This is the soft, replaceable pad that touches whatever a robot gripper picks up, pressing with up to 54 N and holding 0.9 kg between two of them. Measured from the gripping face at x = 0 and the foot at z = 0, a rigid backing supports it at x = 15 from z = 5 to z = 30, and slopes at 45° under its heel below that; three M3 screws with 7 mm washers pass toward the backing at y = ±5.7, z = 10 and y = 0, z = 23, with their nuts on the far side. The finger should be 45 mm long, no wider than 30 mm, and slim enough at its end for small parts. The maker needs 200 a year, and his printers run only rigid filament.

The pad has to grip and give, so it is TPU. The printers can't run that, and 200 a year suits a small aluminium bench mould.

The mould parts in the middle of the width. The front and back have 0.5° of draft and the pockets 1°, so both halves pull straight off.

The pad is 15 mm thick at the backing and thins to 1 mm at its end, while its width falls from 30 to 10 mm. Two pockets leave 3 mm skins front and back, so the face yields round an object. Two small pockets lighten the thin end.

The screws enter from the gripping face through 7.5 mm holes and clamp the 3 mm back skin, so their heads lie 8.5 mm below the face. Loose pins in the mould form these holes; they lie across the pull, so they are drawn out through the gripping face before the halves part. The lower pocket is blind from both sides, with 11.4 mm left between, so that its cores end at the two lower pins. The upper pocket runs right through.

The part in build123d (millimetres):

```python
"""Fingertip. The gripping face lies on x = 0, and the mould parts on y = 0."""

from collections import namedtuple
from build123d import *

DOWN = (Align.CENTER, Align.CENTER, Align.MAX)
Thread = namedtuple("Thread", "d pitch clear head_d head_h key sink_d washer_d washer_t sleeve_d")
M3 = Thread(3, 0.5, 3.4, 5.5, 3, 2.5, 6, 7, 0.5, 5)
FINGER_L, FINGER_T, FINGER_W, TIP_W, TIP_T, FINGER_HEEL, BACKING_L = 45, 15, 30, 10, 1, 5, 30
FINGER_SCREWS = [(-5.7, 10), (5.7, 10), (0, 23)]  # across, along
FINGER_SINK_D = 7.5
FINGER_SKIN = 3
FINGER_POCKET_R = 2
FINGER_POCKETS = [(7.5, 15), (18.5, 30)]
FINGER_DRAFT, POCKET_DRAFT = 0.5, 1  # in degrees
FINGER_WEB = 11.4  # the first pocket is blind from both sides, so that its cores end at the screws' pins
TIP_POCKETS = [[(3, 32.3), (8.5, 32.3), (6.5, 34.8), (3, 34.8)], [(2.5, 36.3), (5.5, 36.3), (2.5, 40.3)]]


def spot(origin, z_dir=(0, 0, 1), x_dir=(1, 0, 0)):
    return Plane(origin, x_dir, z_dir).location


FLIP = Rot(180, 0, 0)


def drill(places, d, depth):
    with Locations(*places):
        Cylinder(d / 2, depth, align=DOWN, mode=Mode.SUBTRACT)


def finger_taper(z):
    """The fingers' outline across x, from their heel at z."""
    with BuildSketch(Plane.YZ) as taper:
        Polygon((-FINGER_W / 2, z), (FINGER_W / 2, z), (FINGER_W / 2, z + FINGER_HEEL), (TIP_W / 2, z + FINGER_L),
                (-TIP_W / 2, z + FINGER_L), (-FINGER_W / 2, z + FINGER_HEEL), align=None)
    return taper.sketch


FINGER_HEADS = [spot((FINGER_T - FINGER_SKIN, y, z), (-1, 0, 0), (0, 1, 0)) for y, z in FINGER_SCREWS]

with BuildPart() as tip:
    with BuildSketch(Plane.XZ):
        Polygon((0, 0), (FINGER_T - FINGER_HEEL, 0), (FINGER_T, FINGER_HEEL), (FINGER_T, BACKING_L), (2 * TIP_T, FINGER_L - 2.5 * TIP_T),
                (TIP_T, FINGER_L), (0, FINGER_L), align=None)
    extrude(amount=FINGER_W / 2, taper=FINGER_DRAFT)
    with BuildSketch(Plane.XZ):
        for corners in TIP_POCKETS:
            Polygon(*corners, align=None)
    extrude(amount=FINGER_W / 2, taper=-POCKET_DRAFT, mode=Mode.SUBTRACT)
    for (start, end), web in zip(FINGER_POCKETS, (FINGER_WEB, 0)):  # they let the face give
        with BuildSketch(Plane.XZ.offset(FINGER_W / 2)):
            with Locations((FINGER_T / 2, (start + end) / 2)):
                RectangleRounded(FINGER_T - 2 * FINGER_SKIN, end - start, FINGER_POCKET_R)
        extrude(amount=(FINGER_W - web) / 2, dir=(0, 1, 0), taper=POCKET_DRAFT, mode=Mode.SUBTRACT)
    mirror(about=Plane.XZ)
    extrude(finger_taper(0), FINGER_T, mode=Mode.INTERSECT)
    drill(FINGER_HEADS, M3.clear, FINGER_SKIN)
    drill([p * FLIP for p in FINGER_HEADS], FINGER_SINK_D, FINGER_T)

result = tip.part
```
